This stem opens and closes a vacuum interrupter and carries its 400 A. Heights run inward from the outer face of the cap's floor, contacts closed; the rim is at -4 mm. A guide bush, bore 22.15 mm, reaches from -3 to +30 mm. Its four keys are 4.85 mm wide, with faces 9.25 mm from the axis, and it is fitted last, over the outer end. A bellows cuff, bore 28 mm, is brazed on from +49 to +51 mm; a cup with an 18.2 mm hole sits on top. The contact's back, with a socket 10 mm across and 1.5 mm deep, is at +80 mm. Outside, an M18 x 1.5 stud, to -60 mm at most, needs 35 mm of thread. Travel is 6 mm outward, positively stopped at 7 mm, and 3 mm inward with wear, which must show. Loads are 200 N push, 140 N pull and 25 Nm from the stud's nuts. Yearly need: 20,000.

Oxygen-free copper carries the current, at 2.1 A/mm2 in the 15.7 mm thread relief, which 25 Nm would shear at 33 MPa. Copper softened by brazing yields at about that, so a key in the hexagon socket must hold the stud whenever its nuts are turned. The blank is cold-headed with its socket, then turned, and the keyways are milled.

A 22 mm journal runs in the bush. Its keyways are 5 mm wide, with floors 9.1 mm from the axis. That is outside the 9 mm stud radius, so the bush passes over 39.5 mm of thread. They keep full width to +38 mm, so the keys stay free up to the stop. There a 25 mm collar, starting at +37 mm, meets the bush after 7 mm.

The journal begins at -8 mm and still stands 1 mm outside the rim after 3 mm of wear. A groove from -6 to -5 mm has then just vanished into the bush.

The bellows seat is 27.9 mm across and the contact's spigot 9.9 mm, for thin braze gaps. A 10 mm hexagon socket, 12 mm deep, holds the stud, and its 60 degree mouth takes the tailstock.

The part in CadQuery (millimetres):

```python
"""Moving stem, drawn from its outer tip at z = 0; the outer face of the cap's floor is at z = 50 (GUIDE_Z).

The keyways stay outside the thread's diameter, so that the guide passes over the stud.
"""

from math import cos, radians, tan
import cadquery as cq

STROKE = 6  # open contact gap, set by the switch's own stop
TRAVEL = STROKE + 1  # to the stop that guards the bellows
WEAR = 3  # erosion allowed for both contacts together
BRAZE_PLAY = 0.1
LEDGE_Z = 76
CAP_H = 4.5
CAP_T = 1
MOVING_RECESS = 4
END_T = 0.5
SUPPORT_H = 5
BELLOWS_BORE = 28
BELLOWS_L = 50
CUFF_L = 2  # each end of the bore is brazed on a seat this long, which stops short of the working folds
STUD_D = 18
STUD_CHAMFER = 1
MOVING_OUT = 46
RELIEF_D, RELIEF_L = 15.7, 2.5
SHANK_D, COLLAR_D, CUFF_SEAT_D = 18, 25, BELLOWS_BORE - BRAZE_PLAY
JOURNAL_D, KEYS, KEYWAY_W, KEYWAY_DEPTH = 22, 4, 5, 1.9
MARK_W, MARK_DEPTH = 1, 0.3  # wear groove
HEX_AF, HEX_DEPTH = 10, 12  # an ISO 2936 key holds the moving stud while it is tightened
CENTRE_D, CENTRE_ANGLE = 12, 60  # mouth of the hexagon socket
CENTRE_DEPTH = CENTRE_D / 2 / tan(radians(CENTRE_ANGLE / 2))
CONTACT_T = 5
SOCKET_D, SOCKET_DEPTH = 10, 1.5
SPIGOT_D, SPIGOT_L = SOCKET_D - BRAZE_PLAY, SOCKET_DEPTH - BRAZE_PLAY
GUIDE_L = 30
GUIDE_FLANGE_T = 3
ENVELOPE_Z = MOVING_OUT + CAP_H + END_T
GUIDE_Z = MOVING_OUT + MOVING_RECESS
MARK_Z = GUIDE_Z - GUIDE_FLANGE_T - WEAR
JOURNAL_Z = MOVING_OUT - WEAR - 1  # still outside the cap's rim when the contacts are worn out
STOP_Z = GUIDE_Z + GUIDE_L + TRAVEL
KEYWAY_END_Z = STOP_Z + 1
BELLOWS_Z = GUIDE_Z + CAP_T
CUP_Z = BELLOWS_Z + BELLOWS_L
SUPPORT_Z = ENVELOPE_Z + LEDGE_Z
SHIELD_Z = SUPPORT_Z + SUPPORT_H
CONTACT_Z = SHIELD_Z + STROKE / 2
MOVING_THREAD_L = JOURNAL_Z - RELIEF_L
MOVING_L = CONTACT_Z - CONTACT_T


def stem(thread_l, steps, length):
    """From the tip: stud, thread relief, steps (diameter, up to), shank and the contact's spigot."""
    steps = [(STUD_D, thread_l), (RELIEF_D, thread_l + RELIEF_L), *steps, (SHANK_D, length), (SPIGOT_D, length + SPIGOT_L)]
    points = [(0, 0)]
    start = 0
    for d, end in steps:
        points += [(d / 2, start), (d / 2, end)]
        start = end
    points.append((0, start))
    return cq.Workplane("XZ").polyline(points).close().revolve().faces("<Z").edges().chamfer(STUD_CHAMFER)


rod = stem(MOVING_THREAD_L, [(JOURNAL_D, STOP_Z), (COLLAR_D, CUP_Z - CUFF_L), (CUFF_SEAT_D, CUP_Z)], MOVING_L)

# vanishes in the guide when the contacts are worn out
mark = (
    cq.Workplane("XY", origin=(0, 0, MARK_Z))
    .circle(JOURNAL_D / 2)
    .circle(JOURNAL_D / 2 - MARK_DEPTH)
    .extrude(MARK_W)
)
rod = rod.cut(mark)

keyway = (
    cq.Workplane("YZ", origin=(JOURNAL_D / 2 - KEYWAY_DEPTH, 0, (JOURNAL_Z + KEYWAY_END_Z) / 2))
    .slot2D(KEYWAY_END_Z - JOURNAL_Z + KEYWAY_W, KEYWAY_W, 90)
    .extrude(COLLAR_D / 2)
)
for i in range(KEYS):
    rod = rod.cut(keyway.rotate((0, 0, 0), (0, 0, 1), i * 360 / KEYS))

hexagon = cq.Workplane("XY").polygon(6, HEX_AF / cos(radians(30))).extrude(HEX_DEPTH)
centre = cq.Workplane("XZ").polyline([(0, 0), (CENTRE_D / 2, 0), (0, CENTRE_DEPTH)]).close().revolve()

result = rod.cut(hexagon).cut(centre)
```
